We need the arm that joins the port outrigger to the hinge. Take as datum the point where a line running inboard from the outrigger meets the outrigger's own centre line.

Inboard, 267 from the datum, the arm butts on a hinge fork with a spigot 23.8 in diameter and 20 long; a 5 mm dowel enters from below, 11 from that end. At 140 inboard a tow eye passes through fore and aft, in a 12 mm sleeve under a 20 mm saddle.

Aft, the outrigger offers a half-round seat 30 across, from 130 to 384. It has M6 inserts at 155, 220 and 285 for countersunk screws, and their spacing strays by 1%. At 351 a brace boss stands on top; its nut, with a 15 mm head, goes in from below.

The eye may pull forward with 1 kN. Wet, silty use; 150 a year.

One bent tube does the whole job without a corner joint. The seat and the spigot call for 30 × 3, and I use 6061-T6, anodised after welding.

The bend radius is 125 on the centre line, about four diameters. That stretches the outer wall by 15 / 125 = 12%, and T6 is sure of only 8 to 10% before it cracks. So the tube is bent in T4, which is sure of about 15%, and aged to T6 before welding. The radius is also nearly the largest that fits: the bend ends 5 mm before the hull's seat, and 5 mm before the edge of the tow eye's saddle.

At the fork the pull has a lever of 267 − 140 = 127 mm. That is 127 N m on 1,565 mm³, or 81 MPa, which leaves some margin for metal softened by the weld.

The middle hull screw has a round countersunk hole and fixes the position. The outer two have countersunk slots with 1 mm each way, where a stray of 1% over 130 mm needs 0.65 at each. A 16 mm hole through both walls passes the brace nut.

The model, in FreeCAD:

```python
"""Port arm."""

import FreeCAD as App
import Part
from FreeCAD import Vector

PORT, STARBOARD = SIDES = (-1, 1)
OUTRIGGER_Y = 533
M6_CLEAR = 6.6
BAR_X = 482
PIVOT_Y = 222
FORK_OUT = 41
SEAM_LEG = 3
DOWEL_D = 5
DOWEL_AT = 11
TUBE_D, TUBE_WALL, BEND_R, ARM_END = 30, 3, 125, 867
TUBE_ROOT = PIVOT_Y + FORK_OUT + SEAM_LEG
ARM_SCREW_X, ARM_SINK, EYE_Y = (637, 702, 767), 11, 393
ARM_FLOAT = 1  # each way, at the outer screws: the moulding's sizes stray by 1%
CRUSH_D = 12
BOSS_X = 833
BOSS_HOLE = 16

X, Y, Z = Vector(1, 0, 0), Vector(0, 1, 0), Vector(0, 0, 1)


def outline(x, corners):
    """A face through corners (y, z), at x."""
    points = [Vector(x, y, z) for y, z in corners]
    return Part.Face(Part.makePolygon(points + points[:1]))


def bent_rod(radius):
    """A solid rod along the arm's centre line."""
    disc = Part.Face(Part.Wire(Part.Circle(Vector(0, BEND_R, 0), Y, radius).toShape()))
    centre = Vector(BEND_R, BEND_R, 0)
    leg = disc.extrude(Y * (root - BEND_R))
    bend = disc.revolve(centre, Z, 90)
    reach = disc.rotated(centre, Z, 90).extrude(X * (end - BEND_R))
    return leg.multiFuse([bend, reach]).removeSplitter()


side = PORT

root, end, top = -side * (OUTRIGGER_Y - TUBE_ROOT), ARM_END - BAR_X, TUBE_D / 2
sunk = [(M6_CLEAR / 2, -top - 1), (M6_CLEAR / 2, top - (ARM_SINK - M6_CLEAR) / 2), (ARM_SINK / 2 + 1, top + 1)]

middle = outline(-ARM_FLOAT, sunk + [(-y, z) for y, z in sunk[::-1]]).extrude(X * (2 * ARM_FLOAT))
slot_ends = []
for way in SIDES:
    half = outline(way * ARM_FLOAT, [(0, -top - 1), *[(-way * y, z) for y, z in sunk], (0, top + 1)])
    slot_ends.append(half.revolve(Vector(way * ARM_FLOAT, 0, 0), Z, 180))
slot = middle.multiFuse(slot_ends).removeSplitter()

arm = bent_rod(TUBE_D / 2).cut(bent_rod(TUBE_D / 2 - TUBE_WALL))

screw = outline(0, [(0, -top - 1), *sunk, (0, top + 1)]).revolve(Vector(0, 0, 0), Z, 360)
arm = arm.cut(screw.translated(Vector(ARM_SCREW_X[1] - BAR_X, 0, 0)))
for x in ARM_SCREW_X[::2]:
    arm = arm.cut(slot.translated(Vector(x - BAR_X, 0, 0)))

arm = arm.cut(Part.makeCylinder(BOSS_HOLE / 2, TUBE_D + 2, Vector(BOSS_X - BAR_X, 0, -top - 1), Z))
arm = arm.cut(Part.makeCylinder(CRUSH_D / 2, TUBE_D + 2, Vector(-top - 1, side * (EYE_Y - OUTRIGGER_Y), 0), X))
arm = arm.cut(Part.makeCylinder(DOWEL_D / 2, TUBE_D, Vector(0, root + side * DOWEL_AT, -TUBE_D), Z))

result = arm
Part.show(result)
```
